- Carries one rear lift motor of a drone from the field joint at the end of its boom.
- Datum: the joint's face, with z along the arm toward the motor, whose axis is at z 218.
- Joint end: a spigot 27.9 mm in diameter reaches into the arm from a shoulder at z 6 to z 44. One M3 screw enters it from the top at z 38.
- Motor end: the motor's seat has a 27.9 mm plug from z 146 to a shoulder at z 176, with an M3 screw on each side at z 167.
- Two 4.5 mm power leads and a 2 mm signal lead run inside.
- A hand-turned collar with a 30.4 mm hole slides over the arm.
- Load: 80 N of thrust, upward, with vibration.
- Outdoors; 400 a year, two per aircraft.

Thrust bends the arm most at the joint's shoulder: 80 N x 212 mm = 17 N m. A 30 x 28 mm tube has 639 mm³, which gives 27 MPa. The top screw hole lies in the most stressed fibre. Even if the stress triples at its edge, it stays near 70 MPa, within what 6061-T6 bears under vibration, and the spigot inside helps. The tip bends about 0.4 mm.

The outside has to pass through the collar, and the 28 mm bore leaves 0.1 mm for glue on both plugs. It also passes the leads with room to spare.

The tube is sawn to 170 mm, so it fills the space between the two shoulders, and drilled with three 3.1 mm holes. The screws set the motor's angle to the joint while the glue cures. It weighs 42 g. A carbon tube would save perhaps 20 g at a higher price. Paint protects it.

CAD program (CadQuery, mm):

```python
"""Rear arm."""

import cadquery as cq

ARM_TUBE = (30, 28)
ROTOR_Y = 424
JOINT_Y = (-121, 206)
SPIGOT_FLANGE = (33, 6)
ARM_SCREW_AT = 38
SEAT_STOP = 42
SEAT_SCREW_AT = 51

ARM_LENGTHS = (ROTOR_Y + JOINT_Y[0], ROTOR_Y - JOINT_Y[1])

k = 1

first, last = SPIGOT_FLANGE[1], ARM_LENGTHS[k] - SEAT_STOP
arm = (
    cq.Workplane("XY", origin=(0, 0, first))
    .circle(ARM_TUBE[0] / 2)
    .circle(ARM_TUBE[1] / 2)
    .extrude(last - first)
)

# One screw hole in the +y wall, and one each in the left and right walls
arm_screw = (
    cq.Workplane("XZ", origin=(0, 0, ARM_SCREW_AT))
    .circle(3.1 / 2)
    .extrude(-ARM_TUBE[0])
)
seat_screws = (
    cq.Workplane("YZ", origin=(0, 0, ARM_LENGTHS[k] - SEAT_SCREW_AT))
    .circle(3.1 / 2)
    .extrude(ARM_TUBE[0], both=True)
)

result = arm.cut(arm_screw).cut(seat_screws)
```
